- Carry a geared motor inside a robot's hull, in line with the shaft that it drives. Distances run inward from the hull's inner face.
- The driven shaft ends at 35. The gearbox shaft stands 38 mm out of its face, and the shaft ends are 17 mm apart. A coupling, Ø55 × 78 long, joins them and lies from 6 to 84.
- The gearbox has an Ø60 pilot and four M6 threads on a 70 mm circle.
- The driven shaft's housing enters from outside: an Ø82 spigot, 5 mm past the inner face. Its six M8 screws, on a 104 mm circle, reach 15 mm past that face.
- Before that housing is fitted, the part must hang in place on two 6 mm pins and two M5 screws, on the same circle.
- The hull's floor is 63 mm below the axis.
- Peak torque 108 N m. The geared motor weighs 7 kg, centred about 175 mm in; allow 4 g. 120 a year.

Alignment is the point of this part: coupling and bearings suffer if the two shafts are out of line. So I turn it from a 6061 billet and bore the Ø60 pilot and Ø82 spigot seats in one chucking.

Its length adds up from the shafts: 35 + 17 + 38 = 90 mm. The Ø82 bore runs on to a 10 mm floor, which leaves 13.5 mm round the coupling, save at its inner end: there it passes the heads of the gearbox screws and runs 4 mm into the Ø60 bore, 2.5 mm clear of both. Four 6.6 mm holes in the floor take the gearbox screws.

The wall is 5 mm. Hanging weight at 4 g gives 275 N × 175 mm = 48 N m, under 2 MPa in an Ø92 tube.

The flange is Ø120, 3 mm clear of the hull's floor, and 14 mm thick to give the M8 screws that much thread. It is tapped itself, so nobody has to hold nuts inside the hull. Two reamed 6 mm holes and two M5 threads share the circle for hanging it up first.

The part in CadQuery (millimetres):

```python
"""Reducer bell. z runs outward from the robot's middle: the gearbox's face lies at 141, the hull's inner face at 231."""

import math
import cadquery as cq

EDGE = 0.5  # lead-in on bores and ends
CLEAR = {3: 3.4, 4: 4.5, 5: 5.5, 6: 6.6, 8: 9, 10: 11}  # clearance holes


def polar(centre, radius, angle):
    """The point at that radius and angle from centre."""
    return centre[0] + radius * math.cos(math.radians(angle)), centre[1] + radius * math.sin(math.radians(angle))


DOWEL = (6, 16)  # ISO 2338
HULL_X = 238
HULL_T = 3
INSIDE_X = HULL_X - HULL_T
DOUBLER_T = 4
DOUBLER_X = INSIDE_X - DOUBLER_T
FLANGE_PCD = 104
FLANGE_BOLTS = 6
DRIVE_SPIGOT = 82
BELL_FROM, BELL_D, BELL_FLOOR, BELL_FLANGE_D, BELL_FLANGE_T = 141, 92, 10, 120, 14
BELL_DOWELS = (30, 150)
BELL_SCREWS = (90, 270)
REDUCER_PILOT = (60, 4)
REDUCER_PCD = 70


def on_flange(centre, angles):
    return [polar(centre, FLANGE_PCD / 2, angle) for angle in angles]


bell = (
    cq.Workplane("XY", origin=(0, 0, BELL_FROM))
    .circle(BELL_D / 2)
    .extrude(DOUBLER_X - BELL_FROM)
    .faces(">Z")
    .workplane()
    .circle(BELL_FLANGE_D / 2)
    .extrude(-BELL_FLANGE_T)
    .faces(">Z")
    .workplane()
    .cboreHole(REDUCER_PILOT[0], DRIVE_SPIGOT, DOUBLER_X - BELL_FROM - BELL_FLOOR)
    .faces("<Z or >Z")
    .edges()
    .chamfer(EDGE)
)

bell = (
    bell.copyWorkplane(cq.Workplane("XY", origin=(0, 0, DOUBLER_X)))
    .polarArray(FLANGE_PCD / 2, 0, 360, FLANGE_BOLTS)
    .hole(8, BELL_FLANGE_T)  # M8
    .pushPoints(on_flange((0, 0), BELL_DOWELS))
    .hole(DOWEL[0], BELL_FLANGE_T)
    .pushPoints(on_flange((0, 0), BELL_SCREWS))
    .hole(5, BELL_FLANGE_T)  # M5
    .copyWorkplane(cq.Workplane("XY", origin=(0, 0, BELL_FROM + BELL_FLOOR)))
    .polarArray(REDUCER_PCD / 2, 45, 360, 4)
    .hole(CLEAR[6], BELL_FLOOR)
)

result = bell
```
